Half of a sprayer's nozzle arch: it both carries four nozzles and feeds them. Origin: on the machine's centreline, 808 mm above ground; x to the right, z up.

- Top end: meets a closing plug at x 2, z 383, running level. The plug's 13.8 mm spigot enters the tube.
- Bottom end: an elbow with an 18 mm socket at x 385, z -140, facing up.
- A mounting sleeve, 18.25 mm bore and 50 mm long, slides over it from z -56 to -6.
- Nozzle sockets with 10 mm necks enter from the rear at x/z 42/381, 182/338, 287/256 and 355/150.
- 25 bar; about 6.5 l/min shared evenly by the four.
- Copper and sulphur sprays inside and out.
- 50 a year.

Making the pipe itself the frame saves a separate carrier and four small hoses. It has to resist copper sprays and take welds, so it is 304 stainless tube, 18 × 2 mm.

That wall leaves a 14 mm bore for the plug's spigot. At 25 bar the hoop stress is 2.5 × 14 / (2 × 2) = 9 MPa, so the wall is there for welding and handling. At 6.5 l/min the liquid moves at only 0.7 m/s, so pressure hardly falls from the first nozzle to the last.

The tube is rolled to a quarter circle of 383 mm radius, 21 times its diameter, which keeps it round. All four nozzle points lie on that curve. Below it runs a straight 140 mm leg, because neither sleeve nor elbow would slide onto a bend.

Four 10.2 mm holes go through the rear wall only, drilled after rolling so that they stay round and in place.

The model, in build123d:

```python
"""Right arch."""

import math
from build123d import *

def sin(degrees):
    return math.sin(math.radians(degrees))


def cos(degrees):
    return math.cos(math.radians(degrees))


ARCH_R, ARCH_Z, ARCH_FOOT, ARCH_D, ARCH_WALL = 385, 808, 668, 18, 2
NOZZLE_ANGLES = (162, 142, 121, 96, 84, 62, 42, 23)
ARCH_PLUG = 4
BOW_R = ARCH_R - ARCH_PLUG / 2
NOZZLE_PLACES = [(math.copysign(ARCH_PLUG / 2, cos(a)) + BOW_R * cos(a), ARCH_Z + BOW_R * sin(a)) for a in NOZZLE_ANGLES]
SOCKET_HOLE = 10.2


def discs(places, diameter, plane=Plane.XY):
    with BuildSketch(plane) as sketch:
        with Locations(*places):
            Circle(diameter / 2)
    return sketch.sketch


def arch_nozzles(s):
    return [(x, z - ARCH_Z) for x, z in NOZZLE_PLACES if s * x > 0]


s = 1

leg = ARCH_FOOT - ARCH_Z
with BuildPart() as arch:
    with BuildLine(Plane.XZ) as path:
        Line((s * ARCH_R, leg), (s * ARCH_R, 0))
        TangentArc((s * ARCH_R, 0), (s * ARCH_PLUG / 2, BOW_R), tangent=(0, 1))
    with BuildSketch(Plane((s * ARCH_R, 0, leg))):
        Circle(ARCH_D / 2)
        Circle(ARCH_D / 2 - ARCH_WALL, mode=Mode.SUBTRACT)
    sweep(path=path.wire())
    extrude(discs(arch_nozzles(s), SOCKET_HOLE, Plane.XZ), amount=ARCH_D, mode=Mode.SUBTRACT)

result = arch.part
```
